- Holds a tiny camera upright on the lid of a memory-card slot, looking forward. It is the highest point of a small car.
- Datum: the slot's front face, on the centre line, at lid height.
- Slot: 14.8 mm wide, 14.5 long, its lid 1.5 mm above the circuit board. Cards go in from the rear. Low solder tabs, 0.3 mm high, stand beside it.
- Foam tape, 13 × 13 mm and 0.35 mm thick when pressed, joins the part to the lid.
- Camera: a block 8 × 8 × 2.2 mm with its lens in front, backed by 0.5 mm tape. Lens axis about 9.3 mm above the lid. A 6 mm wide ribbon leaves at its lower edge, at the back.
- The ribbon's connector begins 5.3 mm ahead of the slot and is 2 mm high.
- Load: 15 N downward anywhere on top, when the car lands on its back.
- Neither this part nor the camera should need a jig.
- 3,000 a year.

Without a jig, the shape must do the locating. The foot, 17 × 15.5 mm, is hollowed 0.8 mm underneath to fit over the slot's front and sides with 0.1 mm of play at each side. It is open at the rear for the card, and its skirt stays above the solder tabs.

A wall 2.8 mm thick carries the camera between two 1.5 mm cheeks, 8.4 mm apart. The block stands on two ledges, one on each side of the ribbon, so its height is set too.

The wall rises to 14.2 mm over the foot's underside and the camera only to 13, so the wall touches first in a level landing. A landing on the nose can still reach the lens. Two fins sweep back from the wall. With 15 N at their tips, the wall bends: 15 × 12.3 / (11.4 × 2.8² / 6) = 12 MPa, which ABS bears.

It is injection-moulded, parted on the wall's front and drawn fore and aft. Its sides lean 0.6° from there.

The model, in CadQuery:

```python
"""Camera holder. Drawn from its mould along y, so all its faces lean away from the wall's front.

The origin lies under the foot, at the wall's front: 1.15 mm ahead of the slot's front face and 0.35 mm above its lid.
The camera looks toward -y. HOLDER_Y (this origin) and SLOT_Y (the slot's middle) are measured from the car's middle.
"""

import math
import cadquery as cq

SLOT, SLOT_Y = (14.8, 14.5, 1.5), 2.2
HOLDER_Y, HOLDER_H, HOLDER_DRAFT = -6.2, 14.2, 0.6
FOOT_W, FOOT_L, FOOT_T = 17, 15.5, 2
HEAD_W, CHEEK_T, WALL_T, ROOT_R, EDGE_R = 11.4, 1.5, 2.8, 1.2, 0.4
CHEEK_OUT, CHEEK_FROM, CHEEK_TO = 2.9, 4.2, 13.9
FIN_L, FIN_TIP_R, FIN_ROOT = 13.7, 1.1, 6.6
SKIRT, SKIRT_PLAY = 0.8, 0.1  # the foot is hollowed underneath to fit over the card slot's front and sides
LEDGE_L, LEDGE_T = 1.6, 0.9  # the camera stands on a ledge at each side of its ribbon
LENS_H = 9  # over the holder's underside
BLOCK = 8
RIBBON_W = 6

lean = math.tan(math.radians(HOLDER_DRAFT))
outer, inner = HEAD_W / 2, HEAD_W / 2 - CHEEK_T


def slot_recess():
    """The hollow under the holder's foot, open at the rear, where the card goes in."""
    front = SLOT_Y - SLOT[1] / 2 - HOLDER_Y
    width, height = SLOT[0] + 2 * SKIRT_PLAY, 2 * SKIRT
    growth = 2 * lean * FOOT_L
    return (
        cq.Workplane("XZ", origin=(0, front, -SKIRT))
        .rect(width, height)
        .workplane(offset=-FOOT_L)
        .rect(width + growth, height + growth)
        .loft(ruled=True)
    )


def tip_point(angle):
    """A point on the fin's round tip, in the YZ plane."""
    draft = math.radians(HOLDER_DRAFT)
    y = (FIN_L - FIN_TIP_R) * math.cos(draft) - FIN_TIP_R * math.sin(draft)
    z = HOLDER_H - (FIN_L - FIN_TIP_R) * math.sin(draft) - FIN_TIP_R * math.cos(draft)
    a = math.radians(angle)
    return y + FIN_TIP_R * math.cos(a), z + FIN_TIP_R * math.sin(a)


# the head from above: a wall between two cheeks
half = [
    (inner, 0),
    (inner + lean * FIN_L, -FIN_L),
    (outer - lean * FIN_L, -FIN_L),
    (outer, 0),
    (outer - lean * FOOT_L, FOOT_L),
    (inner + lean * FOOT_L, FOOT_L),
    (inner, WALL_T),
]
plan = (
    cq.Workplane("XY")
    .polyline(half + [(-x, y) for x, y in reversed(half)])
    .close()
    .extrude(2 * HOLDER_H)
    .edges("|Z")
    .filter(lambda e: abs(e.Center().y - WALL_T) < 0.01)
    .fillet(ROOT_R)  # the fin's root
)

# round, beside the camera
cheeks = (
    cq.Workplane("YZ", origin=(-HEAD_W, 0, 0))
    .moveTo(0, CHEEK_FROM)
    .threePointArc((-CHEEK_OUT, (CHEEK_FROM + CHEEK_TO) / 2), (0, CHEEK_TO))
    .close()
    .extrude(2 * HEAD_W)
    .intersect(plan)
    .edges()
    .filter(lambda e: abs(e.Center().x) > outer - 0.2 and e.Center().y < -0.1)
    .fillet(EDGE_R)
)

# the wall, and the fins that sweep back from it
holder = (
    cq.Workplane("YZ", origin=(-HEAD_W, 0, 0))
    .moveTo(0, HOLDER_H)
    .lineTo(*tip_point(90 - HOLDER_DRAFT))
    .threePointArc(tip_point(15 - HOLDER_DRAFT), tip_point(-60 - HOLDER_DRAFT))
    .lineTo(WALL_T, FIN_ROOT)
    .lineTo(WALL_T, FOOT_T / 2)
    .lineTo(0, FOOT_T / 2)
    .close()
    .extrude(2 * HEAD_W)
    .intersect(plan)
    .edges()
    .filter(lambda e: abs(e.Center().x) > outer - 0.2 and e.Center().y > 0.1 and e.Center().z > FOOT_T)
    .fillet(EDGE_R)
)

foot = (
    cq.Workplane("XZ", origin=(0, 0, (FOOT_T - SKIRT) / 2))
    .placeSketch(cq.Sketch().rect(FOOT_W, FOOT_T + SKIRT).vertices().fillet(EDGE_R))
    .extrude(-FOOT_L, taper=HOLDER_DRAFT)
)
holder = (
    holder.union(foot)
    .edges()
    .filter(lambda e: FOOT_T - 0.1 <= e.Center().z <= FOOT_T)
    .filter(lambda e: abs(e.Center().x) < outer + 0.1 and 0.1 < e.Center().y < WALL_T + 0.1)
    .fillet(ROOT_R)
    .cut(slot_recess())
    .union(cheeks)
)

# the ledges
ledges = (
    cq.Workplane("XZ", origin=(0, 0, LENS_H - BLOCK / 2 - LEDGE_T / 2))
    .rarray((RIBBON_W + HEAD_W) / 2, 1, 2, 1)
    .rect((HEAD_W - RIBBON_W) / 2 - 2 * EDGE_R, LEDGE_T)
    .extrude(LEDGE_L, taper=HOLDER_DRAFT)
)

result = holder.union(ledges)
```
